This rod pulls a finger of a wooden hand shut. One design must serve four fingers whose drives stand at different distances, so separate tail pieces make up the length.

Interfaces, from the axis of the front peg, with the rod running to the rear:
- Front: a peg with a 3 x 3 mm tenon at 0, and a pin with a tenon 6 mm long and 3 mm thick at 11 mm. Both are pressed into the rod.
- Rear: two tenons of 3 x 3 mm at 92 and 103 mm, 1 mm below the front peg's axis, hold the tail.
- The finger's link pulls with 25.5 N in a plane 6.4 mm to one side of the rod's. The tail pulls back 3.0 or 6.4 mm to the same side.
- Under the front 20 mm, fixed plates pass at least 5.9 mm below the axis.

12,000 a year, fitted by hand without glue.

The pull itself is small. What loads the rod is that it acts to one side and bends the rod flatwise, with up to 25.5 x 6.4 = 163 N mm. Width helps against that, and so does having the grain along the rod. It is laser-cut from 3 mm birch plywood.

The front is 9.5 mm wide, because the hole for the pin takes 2.9 mm out of it. From there the rod tapers to 7.5 mm. Its lower edge stays 4.75 mm below the axis at the front, at least 1.15 mm clear of the plates. Round ends of 4.75 mm radius surround the two rear holes.

A slit 2.2 mm wide ahead of the tail makes the weakest section: 5.3 mm of wood, with 163 / (5.3 x 3² / 6) = 20.5 MPa of bending and 1.6 of tension. That is a third of the 65 MPa the sheet bears, and it is an upper bound, since the pull also straightens the rod.

The model, in build123d:

```python
"""Rod. Deep at its head, where the link pulls two layers to one side."""

from math import acos, atan2, cos, degrees, dist, radians, sin
from build123d import *

T = 3
GRIP, FACE_GRIP = 0.2, 0.1      # a mortise is this much smaller than its tab or peg: between the cut edges, and across the sheet
SHOULDER = 0.5
BOSS = 4.75                     # radius of a link's end
SLIT = 2.2                      # the laser cuts no slot under 0.7 of the sheet
KEY_W = 7
ROD_KEY, ROD_TAPER, ROD_HALF, ROD_SLIT = 11, 45, 3.75, (-84, -72)
ROD_DROP = BOSS - ROD_HALF
LAP_PEGS = (-92, -103)


def polar(length, angle, start=(0, 0)):
    return start[0] + length * cos(radians(angle)), start[1] + length * sin(radians(angle))


def heading(a, b):
    return degrees(atan2(b[1] - a[1], b[0] - a[0]))


def outline(*corners, mode=Mode.ADD):
    """A polygon; a third number rounds that corner."""
    with BuildSketch(mode=Mode.PRIVATE) as shape:
        Polygon(*[c[:2] for c in corners], align=None)
        for x, y, *radius in corners:
            if radius:
                fillet(shape.vertices().sort_by_distance((x, y, 0))[0], radius[0])
    add(shape.sketch, mode=mode)


def disc(radius, *centres, mode=Mode.ADD):
    with Locations(*centres):
        Circle(radius, mode=mode)


def bar(a, b, radius, radius_b=None, mode=Mode.ADD):
    """Two round ends and the tangents between them."""
    radius_b = radius_b or radius
    way = heading(a, b)
    spread = degrees(acos((radius - radius_b) / dist(a, b)))
    with BuildSketch(mode=Mode.PRIVATE) as shape:
        with BuildLine():
            ThreePointArc(polar(radius, way + spread, a), polar(radius, way + 180, a), polar(radius, way - spread, a))
            Line(polar(radius, way - spread, a), polar(radius_b, way - spread, b))
            ThreePointArc(polar(radius_b, way - spread, b), polar(radius_b, way, b), polar(radius_b, way + spread, b))
            Line(polar(radius_b, way + spread, b), polar(radius, way + spread, a))
        make_face()
    add(shape.sketch, mode=mode)


def slit(*points, width=SLIT):
    for a, b in zip(points, points[1:]):
        bar(a, b, width / 2, mode=Mode.SUBTRACT)


def mortises(*centres, length=T, angle=0, thickness=T):
    """Tight holes for pegs and tabs."""
    with Locations(*centres):
        Rectangle(length - GRIP, thickness - FACE_GRIP, rotation=angle, mode=Mode.SUBTRACT)


rear = (LAP_PEGS[1], -ROD_DROP)
with BuildPart() as part:
    with BuildSketch():
        outline((0, -BOSS), (0, BOSS), (-ROD_KEY - 6, BOSS, 20), (-ROD_TAPER, ROD_HALF - ROD_DROP, 20), (rear[0], ROD_HALF - ROD_DROP), (rear[0], -BOSS))
        disc(BOSS, (0, 0), *[(x, -ROD_DROP) for x in LAP_PEGS])
        mortises((0, 0), *[(x, -ROD_DROP) for x in LAP_PEGS])
        mortises((-ROD_KEY, 0), length=KEY_W - 2 * SHOULDER)
        slit(*[(x, -ROD_DROP) for x in ROD_SLIT])
    extrude(amount=T / 2, both=True)

result = part.part
```
